Steam leaves a boiler drum through a dryer, which lies in the floor of a long sheet-metal trough under the drum's crown. The trough is open at both ends. Each end must be closed, or wet steam would pass round the dryer.

- The drum's bore is 1,600 mm. All heights are from its axis.
- The trough is 605 mm wide outside, and its underside is at 427.5 mm. Its sides rise to the drum's bore.
- The two closures also hang the trough and dryer from the drum. Together these weigh about 210 kg, so each closure carries 1.05 kN.
- Pressure is almost the same on both sides. The steam is at 262 °C.
- Parts go in through the drum's open end before its head is fitted.
- 24 are needed a year.

Each closure has to seal against a round drum and a square trough, and carry half the trough's weight. A flat plate set across the trough's end does all three.

Its top edge is an arc of 800 mm radius that follows the drum's bore, so it can be welded along its whole length. The other three edges are straight. The plate is 620 mm wide and its lower edge is at 420 mm, so it stands 7.5 mm beyond the trough at the sides and underneath. That ledge takes a fillet weld from outside, where the welder can reach.

The plate is 5 mm mild steel. Pressure hardly loads it, and the weight puts only 1,050 / (637 × 5) = 0.3 MPa on the section along the arc. The profile is cut flat and needs no bending or drilling.

The model, in build123d:

```python
"""Dry box end."""

from collections import namedtuple
from build123d import *

STEAM_Z = 9400
Drum = namedtuple("Drum", "z inner outer lagged overhang seam")
STEAM = Drum(STEAM_Z, 800, 870, 990, 1150, 45)
DRY_BOX_W = 600
DRY_BOX_Z = 430
DRY_BOX_T = 5
FOOT = (Align.CENTER, Align.CENTER, Align.MIN)


def corners(u0, u1, v0, v1):
    return [(u0, v0), (u1, v0), (u1, v1), (u0, v1)]


def plate(outline, thickness, holes=(), windows=()):
    """Flat stock from z = 0, with round holes (u, v, d) and windows (u0, u1, v0, v1)."""
    with BuildPart() as part:
        with BuildSketch():
            Polygon(*outline, align=None)
            for u, v, d in holes:
                with Locations((u, v)):
                    Circle(d / 2, mode=Mode.SUBTRACT)
            for window in windows:
                Polygon(*corners(*window), align=None, mode=Mode.SUBTRACT)
        extrude(amount=thickness)
    return part.part


def drum_gusset(span, heights, thickness, holes=()):
    """A plate across the steam drum, trimmed to its bore."""
    with BuildPart() as part:
        add(plate(corners(*span, *heights), thickness, holes))
        Cylinder(STEAM.inner, thickness, rotation=(0, 0, -90), align=FOOT, mode=Mode.INTERSECT)
    return part.part


half = DRY_BOX_W / 2 + 2 * DRY_BOX_T

result = drum_gusset((-half, half), (DRY_BOX_Z - 2 * DRY_BOX_T, STEAM.outer), DRY_BOX_T)
```
